An inductive switch must see when a gripper's jaw has reached one end of its 5 mm travel. Design the piece that it sees.

- It rides in a slot under the jaw, 11 mm wide and 5.5 mm deep, open at the jaw's outer end. The fixed floor lies 5.7 mm from the slot's roof.
- The switch looks up from 6.2 mm below the roof and senses steel within 1 mm. It must be off at the other end of travel.
- The user sets the piece along the slot from the outer end, with a 1.5 mm hexagon key, and it must stay put under shock.
- A fixed nut further in has two M2 threads, 2.6 mm either side of the centre line. The screws are M2 × 16 with heads 3.8 mm wide and 2 mm high.
- Oil mist; 2,000 a year.

The switch needs steel close by, so the piece nearly fills the slot: 10.9 mm wide and 5.4 mm high. That puts it at most 0.8 mm from the switch, with 0.3 mm of play over the floor. It is 5 mm long, equal to the jaw's travel. Set to pass the switch's axis by 0.4 mm at one end, it stands 4.6 mm clear of it at the other.

One screw could pull the cam in but not hold it out. So the two screws work against each other. The first sits in a counterbore from the outer face and pulls. The second has its head in a counterbore from the inner face and pushes; the key reaches it through a 2.2 mm hole. Tightened together, they lock the setting.

Free-cutting steel suits a small block with stepped holes. It is milled from flat bar in two set-ups, one for each end, then tumbled and zinc-plated against rust.

The model, in FreeCAD:

```python
"""Switch cam."""

import FreeCAD as App
import Part
from FreeCAD import Vector

CAM_L = 5
CAM_W = 10.9
CAM_H = 5.4
CAM_SCREW_Y = 2.6
CAM_HOLE, CAM_HEAD_D, CAM_HEAD_H, CAM_SEAT_X = 2.2, 4, 2, 1.2
ALONG_X = Vector(1, 0, 0)


cam = Part.makeBox(CAM_L, CAM_W, CAM_H, Vector(0, -CAM_W / 2, -CAM_H / 2))
# One screw's head pulls the cam in; the other's pushes it out, and is turned through the small hole. Set against each other, they lock
cam = cam.cut(Part.makeCylinder(CAM_HEAD_D / 2, CAM_L - CAM_SEAT_X, Vector(CAM_SEAT_X, CAM_SCREW_Y, 0), ALONG_X))
cam = cam.cut(Part.makeCylinder(CAM_HOLE / 2, CAM_L, Vector(0, CAM_SCREW_Y, 0), ALONG_X))
cam = cam.cut(Part.makeCylinder(CAM_HEAD_D / 2, CAM_SEAT_X + CAM_HEAD_H, Vector(0, -CAM_SCREW_Y, 0), ALONG_X))
cam = cam.cut(Part.makeCylinder(CAM_HOLE / 2, CAM_L, Vector(0, -CAM_SCREW_Y, 0), ALONG_X))

result = cam
Part.show(result)
```
